An intermediate gear turns on a ball bearing over the steel floor of a gearbox. We need the fixed axle that carries this bearing.

- Datum: the floor's upper face. The floor is 9 mm thick, with a through hole of 10 H7 that is chamfered by 0.5 mm at the top.
- Bearing: 10 mm bore, 22 mm outside, 6 mm wide. Its lower face must stand at 1 mm. Only its inner ring, about 13.8 mm outside, may be touched.
- An M5 screw with a washer of 15 mm outside holds the inner ring down from above.
- Two gear meshes push the bearing sideways with 240 N each, in the same direction, reversing.
- Surroundings: lithium grease.
- Make 60 a year.

This is one turned piece of C45 with three diameters. The foot, 10.03 mm and 6.5 mm long, is pressed into the 10 H7 hole. A 13 mm collar, 1 mm high, rests on the floor and sets the bearing's height; it stays inside the 13.8 mm inner ring, so it can't rub on the seal.

The seat is drawn at 10.01 mm, which is 0.003 mm too big for k5 and would take up most of the bearing's play. It must be turned to k5, 10.001 to 10.007 mm, a light press fit. It is 5.8 mm long for a 6 mm bearing, so the screw's washer clamps the ring and not the end of the stud.

The M5 thread runs right through, which leaves a 2.5 mm wall. The side load is 480 N at 4 mm above the floor: 1.9 N m on a section of 92 mm³ gives 21 MPa, so the stud needs no hardening.

The part in FreeCAD (millimetres):

```python
"""Idler stud. Its collar stands on the floor's upper face, which is z = 0."""

import math
import FreeCAD as App
import Part
from FreeCAD import Vector

lead_in = 0.5
bearing_fit = 0.01  # the seat over the bearing's nominal bore, as drawn; it is turned to k5
small_bearing = (10, 22, 6)  # 6900
thrust_washer = (8.1, 21, 1)  # AS0821, under the next gear's shaft on the same floor; its thickness is also the collar's height
base_z = 2
floor_t = 9
floor_z = base_z + floor_t
post_recess = 2
post_z = floor_z - post_recess
gear_z = post_z + thrust_washer[2]
stud_collar_d, stud_foot_d, stud_foot_l, stud_seat_l = 13, 10.03, 6.5, 5.8  # pressed into a hole of 10 H7


def chamfered(corners):
    """The points of an outline, in which a corner given as (u, v, size) is cut off by that size."""
    points = []
    for k, (u, v, *size) in enumerate(corners):
        if not size:
            points.append((u, v))
            continue
        for near in (corners[k - 1], corners[(k + 1) % len(corners)]):
            share = size[0] / math.dist((u, v), near[:2])
            points.append((u + (near[0] - u) * share, v + (near[1] - v) * share))
    return points


def section(*corners):
    """A closed face; for a turned piece its corners are (radius, z) or (radius, z, chamfer)."""
    points = [Vector(r, 0, z) for r, z in chamfered(corners)]
    return Part.Face(Part.makePolygon(points + points[:1]))


collar, seat_r = gear_z - post_z, (small_bearing[0] + bearing_fit) / 2
hole_r = 5 / 2
profile = section((hole_r, -stud_foot_l), (stud_foot_d / 2, -stud_foot_l, lead_in), (stud_foot_d / 2, 0), (stud_collar_d / 2, 0), (stud_collar_d / 2, collar),
                  (seat_r, collar), (seat_r, collar + stud_seat_l, lead_in), (hole_r, collar + stud_seat_l))
stud = profile.revolve(Vector(0, 0, 0), Vector(0, 0, 1), 360)

result = stud
Part.show(result)
```
